- Tubular hull of a thrown robot; keeps water out (IP67) and guards the chassis, radius 17.95 mm.
- Datum: middle of the axis. x runs along it, y to the rear; angles run from the top rearward.
- End caps: 36 mm spigots, 38.1 mm flanges seating at x ±67. O-rings of 1.5 mm cord in 33.7 mm grooves at ±62.5.
- Key: 1.5 mm pin at x 66, 90°.
- M3 sealing screws: x ±56.5 at −90°, 30°, 150°, heads 5.7; x ±8.8 at 98° for the tail, through 5.9 sleeves with O-rings in their feet. Seats of heads and sleeves 18.8 from the axis.
- Aerial boots: x ±47, 28°, neck 5.4, head 7.8, seat 18.6.
- Charge gland: M6, x 0, 45°, flange 10.6, seat 18.55.
- Camera window: 8.8 mm, x −11, −90°.
- Top housing, 19.05 radius underneath: M2 screws at (±24.2, 3.4), 1.5 mm dowels at (±22.6, 0), contact block 6 × 2.1 at (−9.5, −0.15). One gasket runs round them all and seals on the tube.
- End landing: 15 kN.
- 1,000 a year.

The caps and the chassis leave room for a thin tube: 38.1 mm outside, 1 mm wall. I take titanium grade 2, which needs no coating to survive water and scratches. It starts as tube, sawn and turned, then milled and drilled.

The 36.1 mm bore squeezes each O-ring by 0.3 mm. An uncompressed ring measures 36.7 mm, so each mouth is opened to 37 mm for 2.1 mm. The key's notch ends inside that length, and the ring passes it without being cut. A 19° ramp then compresses the ring.

The mouth is the weakest section for an end landing. Its wall is 0.55 mm, which leaves about 63 mm² beside the notch: 15 kN / 63 mm² = 238 MPa, against a 275 MPa yield. That margin is thin and needs a drop test.

Small round seals cannot sit flat on a curved tube, so every M3 screw, boot and gland gets a shallow milled flat. The notch has a flared mouth to find the key.

CAD program (FreeCAD, mm):

```python
"""Shell."""

import math
import FreeCAD as App
import Part
from FreeCAD import Vector

SHELL_OD, SHELL_WALL, SHELL_HALF = 38.1, 1, 67
SHELL_R = SHELL_OD / 2
BORE_R = SHELL_R - SHELL_WALL
MOUTH_D, MOUTH_L, MOUTH_RAMP = 37, 2.1, 1.3  # a cap's O-ring passes the key's notch unsqueezed, then climbs a 19 degree ramp
PORT_X, PORT_D = -11, 9
SHELL_SCREW_X, SHELL_SCREW_ANGLES = 56.5, (-90, 30, 150)  # angles from the top toward the tail
SPOT_D, SPOT_R = 6, 18.8  # flat seats for the shell screws' seals
TAIL_SCREW_X, TAIL_ANGLE = 8.8, 98  # the screws point a little down, so that a straight driver passes under the tail's thick end
WHIP_X, WHIP_ANGLE, BUSH_HOLE = 47, 28, 5
WHIP_SPOT_D, WHIP_SPOT_R, BUSH_HOLE_MOUTH = 8.6, 18.6, 5.4  # flat seats for the whips' boots
SOCKET_ANGLE, SOCKET_SPOT_D, SOCKET_SPOT_R = 45, 11, 18.55  # the charge port and the seat of its gland
BLISTER_PLUG, BLISTER_SLOT = (-9.5, -0.15), (8.4, 4)  # (x, y) of the contacts under the top housing, and their slot
BLISTER_DOWEL_X = 22.6
BLISTER_DOWEL_HOLE = 1.8
KEY_X = 66
KEY_D = 1.5
KEY_PLAY = 0.05
CLEAR, CLOSE = {2: 2.4}, {2: 2.2, 2.5: 2.7, 3: 3.2, 6: 6.3}  # clearance holes, ISO 273 medium, and fine under sealing screws; the gland's 6.3 is 0.1 under fine
GLAND_D = 6
BLISTER_SCREW_X = 24.2
BLISTER_SCREW_Y = 3.4


def radial(x, angle, r=0):
    """On the hull at x, r from the axle, angle from the top toward the tail; its Z points outward."""
    turn = App.Placement(Vector(x, 0, 0), App.Rotation(Vector(1, 0, 0), -angle))
    return turn * App.Placement(Vector(0, 0, r), App.Rotation())


SHELL_SEATS = [radial(s * SHELL_SCREW_X, a, SPOT_R) for s in (-1, 1) for a in SHELL_SCREW_ANGLES]
TAIL_SEATS = [radial(s * TAIL_SCREW_X, TAIL_ANGLE, SPOT_R) for s in (-1, 1)]
SOCKET_SEAT = radial(0, SOCKET_ANGLE, SOCKET_SPOT_R)
WHIP_SEATS = [radial(s * WHIP_X, WHIP_ANGLE, WHIP_SPOT_R) for s in (-1, 1)]


def shell_holes():
    """(place, diameter) of every hole in the shell; each is drilled along its place's -Z."""
    top = lambda x, y: App.Placement(Vector(x, y, math.sqrt(SHELL_R**2 - y**2)), App.Rotation())
    return [
        (radial(PORT_X, -90, SHELL_R), PORT_D),
        *[(seat, CLOSE[3]) for seat in SHELL_SEATS + TAIL_SEATS],
        *[(seat, BUSH_HOLE) for seat in WHIP_SEATS],
        *[(top(s * BLISTER_SCREW_X, BLISTER_SCREW_Y), CLEAR[2]) for s in (-1, 1)],
        *[(top(s * BLISTER_DOWEL_X, 0), BLISTER_DOWEL_HOLE) for s in (-1, 1)],
        (SOCKET_SEAT, CLOSE[GLAND_D]),
    ]


def slot(length, width, height):
    """Upright slot along X, length between its centres, standing on the origin."""
    a, r = length / 2, width / 2
    wire = Part.Wire([
        Part.LineSegment(Vector(-a, -r, 0), Vector(a, -r, 0)).toShape(),
        Part.Arc(Vector(a, -r, 0), Vector(a + r, 0, 0), Vector(a, r, 0)).toShape(),
        Part.LineSegment(Vector(a, r, 0), Vector(-a, r, 0)).toShape(),
        Part.Arc(Vector(-a, r, 0), Vector(-a - r, 0, 0), Vector(-a, -r, 0)).toShape(),
    ])
    return Part.Face(wire).extrude(Vector(0, 0, height))


def key_notch(height):
    """Cutter, upright along Z: the notch in the shell's right end, with a flared mouth."""
    width = KEY_D + 2 * KEY_PLAY
    side = width + 0.3
    flare = Part.makeBox(side, side, height, Vector(-side / 2, -side / 2, 0))
    flare.rotate(Vector(0, 0, 0), Vector(0, 0, 1), 45)
    notch = slot(2 * (SHELL_HALF - KEY_X + 0.1), width, height).fuse(flare).removeSplitter()
    return notch.translated(Vector(SHELL_HALF, 0, 0))


def shell_bore():
    """(x, r) from the right end inward."""
    return [(SHELL_HALF, MOUTH_D / 2), (SHELL_HALF - MOUTH_L, MOUTH_D / 2), (SHELL_HALF - MOUTH_L - MOUTH_RAMP, BORE_R)]


bore = shell_bore()
profile = [(-SHELL_HALF, SHELL_R), (SHELL_HALF, SHELL_R), *bore, *[(-x, r) for x, r in reversed(bore)]]
points = [Vector(x, r, 0) for x, r in profile]
shell = Part.Face(Part.makePolygon(points + points[:1])).revolve(Vector(0, 0, 0), Vector(1, 0, 0), 360)

for seats, d in ((SHELL_SEATS + TAIL_SEATS, SPOT_D), (WHIP_SEATS, WHIP_SPOT_D), ([SOCKET_SEAT], SOCKET_SPOT_D)):
    for seat in seats:
        shell = shell.cut(Part.makeCylinder(d / 2, 1).transformed(seat.toMatrix()))

for place, d in shell_holes():
    shell = shell.cut(Part.makeCylinder(d / 2, 6, Vector(0, 0, -3)).transformed(place.toMatrix()))

flare_h = (BUSH_HOLE_MOUTH - BUSH_HOLE) / 2
for seat in WHIP_SEATS:
    cone = Part.makeCone(BUSH_HOLE / 2, BUSH_HOLE_MOUTH / 2, flare_h, Vector(0, 0, -flare_h))
    shell = shell.cut(cone.transformed(seat.toMatrix()))

length, width = BLISTER_SLOT
plug = slot(length - width, width, 3 * SHELL_WALL)
shell = shell.cut(plug.translated(Vector(*BLISTER_PLUG, SHELL_R - 2 * SHELL_WALL)))

notch_place = App.Placement(Vector(0, SHELL_R + SHELL_WALL, 0), App.Rotation(Vector(1, 0, 0), 90))
shell = shell.cut(key_notch(3 * SHELL_WALL).transformed(notch_place.toMatrix()))

result = shell.removeSplitter()
Part.show(result)
```
